Inside a twist-on connector, this spring has to grip three solid copper ends, twisted into a bundle 4.1 to 5.3 mm across, as the connector is turned clockwise by hand with up to 0.5 N m. It should cut its own hold in the copper, press the ends together, and come off again when turned back.

It sits in a plastic shell. The seat is 9.3 mm across at the mouth and narrows to 6 mm over a depth of 19.7 mm. At the mouth a slot 1.4 mm wide reaches out to 6.7 mm from the axis, for driving the spring. A rib at the far end can push on the wire's cut end.

Damp air, up to 75 °C. Each product holds two, which makes 200,000 a year.

To cut into copper the wire needs an edge, so I coil 0.9 mm square spring wire with a corner facing inward. It measures 1.27 mm over its corners, and a pitch of 1.4 mm keeps the turns just apart.

The bore starts at 6.8 mm for one turn, so that the bundle finds its way in. It drops to 5.3 mm over the second turn, then narrows by 0.25 mm a turn to 2.55 mm after thirteen turns. A 5.3 mm bundle is first bitten 2.8 mm into the coil, a 4.1 mm one at 9.5 mm. The taper stops the connector, and the turns press the ends together.

The coil is 19.5 mm long and right-handed, so clockwise turning screws it on. The tail is bent first: a hook of 2 mm radius, then 1 mm straight outward into the shell's slot.

Zinc plating protects the steel, and baking afterwards drives out the hydrogen that would make it brittle.

The model, in FreeCAD:

```python
"""Connector spring. A conical coil whose inner edge cuts a thread on the stripped ends"""

import math

import FreeCAD as App
import Part
from FreeCAD import Vector

COIL_WIRE = 0.9
COIL_PITCH = 1.4
COIL_MOUTH, COIL_TAPERS = 6.8, [(1, 0), (1, 1.5), (11, 0.25)]  # turns, and the bore that each takes off
TAIL_R, TAIL_L = 2, 1  # the hook by which the shell turns the spring
COIL_EDGE = COIL_WIRE / 2 ** 0.5  # from the wire's middle to its edges
COIL_STEPS = [taper / 4 for turns, taper in COIL_TAPERS for _ in range(2 * turns)]
COIL_RADII = [COIL_MOUTH / 2 + COIL_EDGE - sum(COIL_STEPS[:k]) for k in range(len(COIL_STEPS) + 1)]  # at each half turn
TAIL_ANGLE = math.acos(TAIL_R / (TAIL_R + COIL_RADII[0]))

UP = Vector(0, 0, 1)
OUTWARD = Vector(math.sin(TAIL_ANGLE), -math.cos(TAIL_ANGLE), 0)  # the way the tail points


def hook_point(angle):
    """On the hook's arc, at an angle from the spring's mouth."""
    return Vector(COIL_RADII[0] + TAIL_R * (1 - math.cos(angle)), -TAIL_R * math.sin(angle), 0)


def spring_tail():
    """From the spring's mouth, bent round to point straight outward."""
    bend = hook_point(TAIL_ANGLE)
    hook = Part.Arc(bend, hook_point(TAIL_ANGLE / 2), hook_point(0))
    return [Part.makeLine(bend + OUTWARD * TAIL_L, bend), hook.toShape()]


# The turns at the mouth have no taper and are a single helix
mouth_turns = COIL_TAPERS[0][0]
coil = spring_tail()
coil += Part.makeHelix(COIL_PITCH, mouth_turns * COIL_PITCH, COIL_RADII[0]).Edges
for k in range(2 * mouth_turns, len(COIL_STEPS)):
    step = COIL_STEPS[k]
    half_turn = Part.makeHelix(COIL_PITCH, COIL_PITCH / 2, COIL_RADII[k] - step / 2)
    center = Vector((-1) ** k * step / 2, 0, k * COIL_PITCH / 2)
    half_turn.Placement = App.Placement(center, App.Rotation(UP, 180 * k))
    coil += half_turn.Edges

tail_end = hook_point(TAIL_ANGLE) + OUTWARD * TAIL_L
side = OUTWARD.cross(UP)
corners = [tail_end + d * COIL_EDGE for d in (UP, side, -UP, -side)]
section = Part.makePolygon(corners + corners[:1])

spring = Part.Wire(coil).makePipeShell([section], True, True)

result = spring
Part.show(result)
```
